A toy quadcopter lands on four of these. Each one hangs under a rotor pod and reaches the floor.

Take the rotor axis at floor level as datum, x outward from the aircraft, z up. The pod's flat seat is at z 40, from x 4.8 to 11.6 and about 12 mm wide. A round spigot, 3.4 mm across, stands down from it to z 38 at x 7.8, with a pilot for a 1.7 x 6 mm screw. Two pockets, 3.2 x 1.2 mm and 1.1 mm deep, lie at y ±4.2 on the same x.

Keep a screwdriver's way, 3 mm wide, open from the floor at (0, ±11.2). The foot should stand within 5 mm or so of the rotor axis for a wide, even stance.

A hard landing gives 7 N upward at one foot; sideways scrapes are common. The leg is a spare part and should be quick to change. We need 400,000 a year, as light as you can make them.

The seat is at x 7.8 and the foot belongs near the axis, so the leg leans inward as it goes down. I mould it in PP, which bends in a scrape instead of snapping.

It is a channel with a 0.9 mm outer skin, open toward the aircraft, 10 mm wide at the foot and about 14 mm near the top. Windows cut the skin down to a Y-shaped brace with ribs behind it, which saves mass.

The head has a socket for the spigot and two keys for the pockets, so a single screw is enough. It goes in upward from a recess in the outer face, through a seat 1.6 mm thick. Because the foot stands inboard, a 7 N landing tips the head about its inner edge: 7 x 8 / 3 gives about 19 N in the screw.

The mould parts along the outer face; only the socket and screw hole need a slide.

The part in FreeCAD (millimetres):

```python
"""Leg."""

import math
import FreeCAD as App
import Part
from FreeCAD import Vector

WALL = 0.9
DRAFT = 0.7
BIG_CLEAR = 1.9
BIG_BOSS_D = 3.4
LEG_TOP_Z, LEG_OUT, LEG_IN, LEG_HALF = 40, (-1, 11), (-5.2, 4.8), (5, 7.3)  # pairs: at the foot, at the top
LEG_POCKET_X, LEG_POCKET_HALF, LEG_POCKET_R, LEG_SHELF_Z = 6.1, 3.2, 0.8, 33.5
LEG_SCREW_X, LEG_SCREW_Z, LEG_SOCKET_Z, LEG_KEY_Y = 7.8, 36.4, 38, 4.2  # the pod's spigot stands in the leg's head and takes its screw
LEG_WINDOWS = [[(-3.3, 21.5), (0, 10.5), (3.3, 21.5)], [(1.1, 2.2), (3.8, 2.2), (4.9, 19.5), (1.1, 7)], [(-1.1, 2.2), (-1.1, 7), (-4.9, 19.5), (-3.8, 2.2)]]  # y, z


def slope(degrees):
    return math.tan(math.radians(degrees))


def between(x, xs, ys):
    """The straight line through two points, at x."""
    return ys[0] + (ys[1] - ys[0]) * (x - xs[0]) / (xs[1] - xs[0])


def rect(x0, x1, y0, y1):
    return [(x0, y0), (x1, y0), (x1, y1), (x0, y1)]


def inset(points, by):
    """The polygon with each side moved inward."""
    corners = [Vector(*p) for p in points]
    turn = math.copysign(1, sum(a.cross(b).z for a, b in zip(corners, corners[1:] + corners[:1])))
    normals = [Vector(0, 0, turn).cross(b - a).normalize() for a, b in zip(corners, corners[1:] + corners[:1])]
    moved = [p + (m + n) * (by / (1 + m.dot(n))) for p, m, n in zip(corners, normals[-1:] + normals, normals)]
    return [(p.x, p.y) for p in moved]


def stroke(line, width):
    """The outline of a strip along a polyline."""
    corners = [Vector(*p) for p in line]
    normals = [Vector(0, 0, 1).cross(b - a).normalize() for a, b in zip(corners, corners[1:])]
    steps = [(m + n) * (width / 2 / (1 + m.dot(n))) for m, n in zip(normals[:1] + normals, normals + normals[-1:])]
    return [(p.x, p.y) for p in [p - d for p, d in zip(corners, steps)] + [p + d for p, d in zip(corners, steps)][::-1]]


def bore(d, mouth, end, x=0, y=0, lead=0.2):
    """A straight hole with a lead-in at its mouth."""
    hole = Part.makeCylinder(d / 2, mouth - lead - end, Vector(x, y, end))
    return hole.fuse(Part.makeCone(d / 2, d / 2 + lead, lead, Vector(x, y, mouth - lead)))


def leg_prism(points, outer, inner, draft=DRAFT):
    """A bar through the leg from (y, z) corners; outer and inner give x at the foot and at the top. It narrows toward inner."""
    def lie(corners, xs):
        return Part.makePolygon([Vector(between(z, (0, LEG_TOP_Z), xs), y, z) for y, z in corners + corners[:1]])

    narrow = inset(points, abs(outer[1] - inner[1]) * slope(draft))
    return Part.makeLoft([lie(points, outer), lie(narrow, inner)], True, True)


def leg_face(depth):
    return tuple(x - depth * 1.04 for x in LEG_OUT)


def leg_pocket(grow):
    """The recess in the leg's outer face in which the screw sits; its floor is blended into its sides."""
    half, floor, top = LEG_POCKET_HALF + grow, LEG_POCKET_X - grow, LEG_SCREW_Z + grow
    pocket = leg_prism(rect(-half, half, 22, top), (13, 13), (floor, floor))
    # the floor's two upright edges
    edges = [e for e in pocket.Edges if abs(e.CenterOfMass.x - floor) < 0.01 and abs(e.CenterOfMass.y) > half / 2]
    return pocket.makeFillet(LEG_POCKET_R + grow, edges)


def make_leg():
    half = lambda z: between(z, (0, LEG_TOP_Z), LEG_HALF)
    side = [(half(0), 0), (half(36), 36), (half(LEG_TOP_Z) - 1.6, LEG_TOP_Z)]
    outline = side + [(-y, z) for y, z in side[::-1]]

    channel = leg_prism(inset(outline, WALL + 0.05), tuple(x - 0.5 for x in LEG_IN), leg_face(WALL))
    channel = channel.cut(leg_pocket(WALL))
    for brace in ([(0, 0), (0, 8.3)], [(0, 7.8), (5.6, 26)], [(0, 7.8), (-5.6, 26)]):
        channel = channel.cut(leg_prism(stroke(brace, WALL), leg_face(0.3), leg_face(3)))
    channel = channel.cut(leg_prism(stroke([(-LEG_HALF[1], LEG_SHELF_Z), (LEG_HALF[1], LEG_SHELF_Z)], WALL), leg_face(0.3), tuple(x + 0.2 for x in LEG_IN)))  # shelf across the back
    channel = channel.cut(leg_prism(rect(-BIG_BOSS_D / 2 - WALL, BIG_BOSS_D / 2 + WALL, LEG_SCREW_Z, LEG_TOP_Z), (13, 13), (LEG_POCKET_X - WALL - 0.1,) * 2))  # round the socket
    channel = channel.removeSplitter()

    leg = leg_prism(outline, LEG_OUT, LEG_IN)
    leg = leg.cut(channel)
    leg = leg.cut(leg_pocket(0))
    leg = leg.cut(leg_prism(rect(-LEG_POCKET_HALF, LEG_POCKET_HALF, LEG_SCREW_Z - 1, LEG_TOP_Z - 1), leg_face(-0.5), leg_face(0.2), 0))  # the pocket's outline goes on over the socket
    for window in LEG_WINDOWS:
        leg = leg.cut(leg_prism(window, leg_face(-0.5), leg_face(WALL + 0.3), 0))
    for y in (-LEG_KEY_Y, LEG_KEY_Y):
        leg = leg.fuse(Part.makeBox(2.9, 1, 1.2, Vector(LEG_SCREW_X - 1.45, y - 0.5, LEG_TOP_Z - 0.3)))  # keys
    leg = leg.cut(bore(BIG_BOSS_D + 0.25, LEG_TOP_Z, LEG_SOCKET_Z, LEG_SCREW_X))
    leg = leg.cut(bore(BIG_CLEAR, LEG_SOCKET_Z, LEG_SCREW_Z - 0.2, LEG_SCREW_X, lead=0.1))
    return leg.removeSplitter()


result = make_leg()
Part.show(result)
```
